This part joins a robot's turning waist to its chest frame. Datum: waist axis, z = 0 on the waist flange, y to the rear.

- Below: a 66 mm flange with a 17.97 mm spigot 4 high, M5 threads on a 54 mm circle at 0, 90, 180 and 270°, and a 3 mm dowel, 4 proud, at (-13.5, -23.4).
- Above, at z = 10: two uprights, each 44 x 10 mm in plan, centred at (±50.1, -21.4), swept 28°, with M5 threads at (±56.7, -9.0) and (±43.6, -33.7).
- Three electric boxes on z = 10, with M3 screws at (±20, 17), (±20, 55) and (±19, -20). The last box covers the space between its screws, 24 mm deep.
- A cable bush, 20 mm across, at (46, 22).
- Room: a round shell, 142 mm inside.
- Load: 30 N m tilting, 20 N m twisting.
- 100 a year, indoors.

Everything here stands on one flat face, so a plain disc does the job: 6061, turned from a sawn blank, then drilled in a jig; only the dowel's slot is milled. The outer corners of the uprights lie 65 mm from the axis; a diameter of 134 mm carries them fully and clears the shell.

The disc is 10 mm thick, as the two levels ask. One electric box stands over a waist screw, so all four M5 screws are countersunk flush. If a single screw held the tilt, it would see about 30/(0.033 + 0.027) = 500 N, little for an M5.

The 18 mm bore centres the disc on the spigot. A second round hole for the dowel would fight that fit, so the dowel gets a radial slot, 3.03 mm wide, 5 long and 5 deep, which only sets the angle. The uprights' screws pass through 5.5 mm holes from below; the boxes have M3 threads in the disc.

The model, in CadQuery:

```python
"""Chest foot. The waist shaft's spigot centres it; the dowel stands in a radial slot, and only sets its angle.
Here z counts from the floor: the waist flange, z = 0 in the brief, lies at z = 767."""

import math
import cadquery as cq

SHOULDER_X, SHOULDER_Y, SWEEP = 104, -50, 28  # centre of the seam between chest and arm; the shoulder axis leans forward
CLEAR = {5: 5.5}
SLIP = 0.03
LEAD = 0.3
PLATE_T = 3
FLANGE_T = 5
RING_W, CUP, SPLINE_W, DOWEL = 9, 17.5, 6, 3  # large module
MOUNT_Z = RING_W + CUP + SPLINE_W + PLATE_T + FLANGE_T
J1_OUT = 5
WAIST_OUT, CHEST_FOOT_D, CHEST_FOOT_T, FOOT_PCD, FOOT_SPIGOT, FOOT_CABLE = 767, 134, 10, 54, 18, (46, 22)  # chest frame
FOOT_DOWEL_TURN, FOOT_SLOT = 240, (DOWEL + SLIP, 2, 5)  # the dowel's slot: its width, the run between its centres and its depth
SPACER_L = 20.5
WING_T = 10
WING_Z = J1_OUT - MOUNT_Z - SPACER_L  # the outer face of an upright (wing), along the shoulder axis
TRUNK_HOLE = 20.1


def both(spots):
    return [(side * x, y) for x, y in spots for side in (1, -1)]


CONTROLLERS = both([(20, 36)])
SERVO_CONVERTER = (0, -20)  # lies across, along x
CONTROLLER = (24, 30, 14)
UNIT_SCREW = CONTROLLER[1] / 2 + 4


def wing_foot(x):
    """A screw in the middle of the right wing's thickness, x along the wing."""
    lean = math.radians(SWEEP)
    out = WING_Z - WING_T / 2
    return (SHOULDER_X + out * math.cos(lean) + x * math.sin(lean),
            SHOULDER_Y - out * math.sin(lean) + x * math.cos(lean))


WING_FEET = both([wing_foot(14), wing_foot(-14)])
UNIT_SCREWS = [(x, y + side * UNIT_SCREW) for x, y in CONTROLLERS for side in (1, -1)]
UNIT_SCREWS += [(SERVO_CONVERTER[0] + side * UNIT_SCREW, SERVO_CONVERTER[1]) for side in (1, -1)]

foot = (
    cq.Workplane("XY", origin=(0, 0, WAIST_OUT))
    .circle(CHEST_FOOT_D / 2)
    .circle(FOOT_SPIGOT / 2)
    .extrude(CHEST_FOOT_T)
    .edges("%CIRCLE").edges(cq.selectors.RadiusNthSelector(0)).chamfer(LEAD)
    .edges("%CIRCLE").edges(cq.selectors.RadiusNthSelector(-1)).chamfer(0.5)
)

# Threads are plain, at their major diameter.
foot = (
    foot.faces(">Z").workplane(origin=(0, 0, WAIST_OUT + CHEST_FOOT_T))
    .polarArray(FOOT_PCD / 2, 0, 360, 4).cskHole(CLEAR[5], 2.26 * 5, 90)
    .pushPoints(WING_FEET).hole(CLEAR[5])
    .pushPoints(UNIT_SCREWS).hole(3)
    .pushPoints([FOOT_CABLE]).hole(TRUNK_HOLE)
)

wide, run, deep = FOOT_SLOT
slot = (
    cq.Workplane("XY", origin=(0, 0, WAIST_OUT))
    .center(FOOT_PCD / 2, 0)
    .slot2D(run + wide, wide)
    .extrude(deep)
    .rotate((0, 0, 0), (0, 0, 1), FOOT_DOWEL_TURN)
)

result = foot.cut(slot)
```
